- Carries the power supply and main board of a pipetting machine on its rear face, and walls them off from the clean chamber in front.
- Datum: x from the centre plane, heights from the deck's top, in mm.
- Uprights: front faces at x = ±658 to ±698, M4 threads at x = ±678, heights 33.5 and 273.5. Side covers begin at ±698.
- Deck: a foam strip 6 high, 10 wide, its rear edge 2 behind the uprights' front faces, to be squeezed 25 to 40%.
- Above: a beam, its front flush with the uprights' front faces, its underside at 299, front corner rounded 12; moving blocks from 307 up.
- Supply, 0.76 kg: M4 threads at x = -405 and -255, heights 159 and 209.
- Board: M3 fixings at x = -145, -63 and 25, heights 129 and 239, held 8 off the rear face.
- Earth: one terminal for the incoming lead alone, two for four other leads, near x = -500.
- The front meets UV and 70% ethanol.
- 150 a year.

One sheet can carry the supply, since the weight hangs almost in its plane, but left flat it is too limp for a wall that is wiped. It spans 1316 mm between the uprights, and the beam backs only its upper edge. A push of 20 N at the middle of a flat sheet's lower edge bows that edge about 6 mm with both ends held fast, and up to about 17 mm if they creep inward in their 5 mm holes; after 4 mm it is off the foam. So the lower edge has a 12 mm fold toward the front. The fold and the sheet next to it have a second moment of about 850 mm⁴, which resists the push with 5 N/mm if the ends can't turn and with 1.25 N/mm if they turn freely; the sheet's stiffness in twist, with the beam behind its upper edge, adds 0.9 N/mm. The push then bows the edge 20 / 5.9 = 3.4 mm, or at worst 20 / 2.15 = 9.3 mm, and the fold is off the foam only after 14 mm. The sheet is 2 mm aluminium 5052-H32, laser cut, folded to an inside radius of 2 mm and anodised, soft enough for clinched fasteners.

- **Height:** the sheet runs from 4 to 303 mm above the deck. The fold's flat underside presses the front 4 mm of the foam's width from 6 to 4 mm, a third; the bend behind it presses less. Its upper edge overlaps the beam by 4 mm, with an open 3 mm slot at its round corner, and stays 4 mm below the moving blocks.
- **Width:** 1394 mm covers both uprights and leaves 1 mm to each side cover.
- **Screws:** four 5 mm holes fix the tray to the uprights and four more hold the supply, all for M4 screws driven from the front.
- **Clinched parts:** six 4.2 mm holes take the board's standoffs and three 4 mm holes the earth studs. They are drilled after anodising, because a clinched part needs an accurate hole and the earth studs need bare metal. The first stud is left for the incoming earth alone.

The part in OpenSCAD (millimetres):

```openscad
// Electronics tray: x from the centre plane, y up from the tray's mid-height, which is 153.5 above the deck's top; rear face at z = 0.
// TRAY_Z and the heights 400 and 340 are taken from the bench, 216 below the deck's top.

$fn = 96;

WIDTH = 1420;
SURROUND_T = 12;
HALF = WIDTH / 2;
TUBE = 40;
SHEET_T = 2;
FRAME_X = HALF - SURROUND_T;
UPRIGHT_X = FRAME_X - TUBE / 2;
TRAY_Z = [220, 519];
TRAY_MID = (TRAY_Z[0] + TRAY_Z[1]) / 2;
TRAY_W = 2 * FRAME_X - 2;
FOLD = 12;  // the lower edge's fold toward the front, from the rear face
FOLD_R = 2;  // inside the bend
TRAY_SCREWS = spots(pair(UPRIGHT_X), pair(120));
SUPPLY_AT = [-330, 400 - TRAY_MID];
MAIN_AT = [-60, 400 - TRAY_MID];
SUPPLY_SCREWS = spots(pair(75), pair(25));
EARTH_STUDS = spots([-530, -500, -470], [340 - TRAY_MID]);  // the first takes the incoming earth alone
MAIN_BOARD = [180, 120];
MAIN_SCREWS = spots(concat(pair(MAIN_BOARD[0] / 2 - 5), [-3]), pair(MAIN_BOARD[1] / 2 - 5));

function spots(xs, ys) = [for (x = xs, y = ys) [x, y]];

function pair(half, middle = 0) = [middle - half, middle + half];

module rounded_rectangle(size, r) {
    offset(r = r)
        offset(delta = -r)
            square(size, center = true);
}

module holes(places, d) {
    for (place = places)
        translate(place)
            circle(d = d);
}

module fold() {  // the folded lower edge, with enough of the wall to join the sheet above
    translate([0, TRAY_Z[0] - TRAY_MID, 0])
        rotate([90, 0, 90])
            linear_extrude(TRAY_W, center = true)
                intersection() {
                    square(FOLD);
                    translate([FOLD, FOLD])
                        difference() {
                            rounded_rectangle([2 * FOLD, 2 * FOLD], FOLD_R + SHEET_T);
                            rounded_rectangle([2 * (FOLD - SHEET_T), 2 * (FOLD - SHEET_T)], FOLD_R);
                        }
                }
}

module tray() {
    fold();
    linear_extrude(SHEET_T)
        difference() {
            translate([0, (FOLD_R + SHEET_T) / 2])  // the flat wall starts above the bend
                rounded_rectangle([TRAY_W, TRAY_Z[1] - TRAY_Z[0] - FOLD_R - SHEET_T], 2);
            holes(TRAY_SCREWS, 5);
            translate(SUPPLY_AT)
                holes(SUPPLY_SCREWS, 5);
            translate(MAIN_AT)
                holes(MAIN_SCREWS, 4.2);
            holes(EARTH_STUDS, 4);
        }
}

tray();
```
